The cargo door's actuator needs an anchor on the drone's main frame, a 3 mm laminate wall. Its pivot has to be 15 mm ahead of the wall, on the centre line. Take that pivot as the datum.

The wall has two 4.5 mm holes, 8 above and 26 below. A floor plate lies 45 below and a deck 67 above that floor. The actuator's foot is 13.6 mm wide with a round end of 5.5 mm radius and a 4.1 mm hole. Its body starts 18 mm from the pivot and is 26 high. As the door opens, it swings from 12° to 32° below level, and must not touch anything on the way.

It pushes or pulls with up to 900 N. Inside the fuselage it is dry. One per aircraft, 30 aircraft a year.

A fork with a flat back is just a piece of channel, so I saw it from 6061-T6 section, 20 mm wide with 22 mm legs and 3 mm walls, and drill it. No shaping is needed.

The 14 mm between the legs takes the 13.6 mm foot. At 900 N the pin presses the legs with 900 / (2 × 3 × 4) = 37.5 MPa. The legs end 7 mm past the pivot. At 32° the body's corner comes to 18 cos 32° − 13 sin 32° = 8.4 mm ahead of it, so it stays clear.

The length is 62 mm, which fits between floor and deck with 3 and 2 mm left. Two M4 screws with lock nuts hold its back flat to the wall. The upper one takes the greater share, most with the door open: (900 cos 32° × 26 + 900 sin 32° × 15) / 34 = 790 N. An M4 × 12 ends 9 mm from the wall, and the foot's round end comes to 9.5.

The part in CadQuery (millimetres):

```python
"""Actuator bracket. Its back lies on the main frame, at y = 0; y runs forward and z up.
Heights are the aircraft's, so the pivot is at (0, 15, 398)."""

import cadquery as cq

CLEAR = {3: 3.4, 4: 4.5, 5: 5.5, 6: 6.6, 8: 8.4}  # clearance holes
MAIN_Y = -100
PLATE = 3
ACTUATOR_FOOT = cq.Vector(0, -82, 398)
BRACKET = (20, 22, 3)  # channel: width, legs, wall
BRACKET_Z = (356, 418)
BRACKET_SCREWS = (372, 406)

BRACKET_PIN = ACTUATOR_FOOT - cq.Vector(BRACKET[0] / 2, MAIN_Y + PLATE, 0)

width, legs, wall = BRACKET
height = BRACKET_Z[1] - BRACKET_Z[0]

channel = (
    cq.Workplane("XY", origin=(0, 0, BRACKET_Z[0]))
    .box(width, legs, height, centered=(True, False, False))
)
inside = (
    cq.Workplane("XY", origin=(0, wall, BRACKET_Z[0]))
    .box(width - 2 * wall, legs, height, centered=(True, False, False))
)
pin = cq.Workplane("YZ", origin=BRACKET_PIN.toTuple()).circle(4.1 / 2).extrude(width)
screws = (
    cq.Workplane("XZ")
    .pushPoints([(0, z) for z in BRACKET_SCREWS])
    .circle(CLEAR[4] / 2)
    .extrude(-wall)
)

result = channel.cut(inside).cut(pin).cut(screws)
```
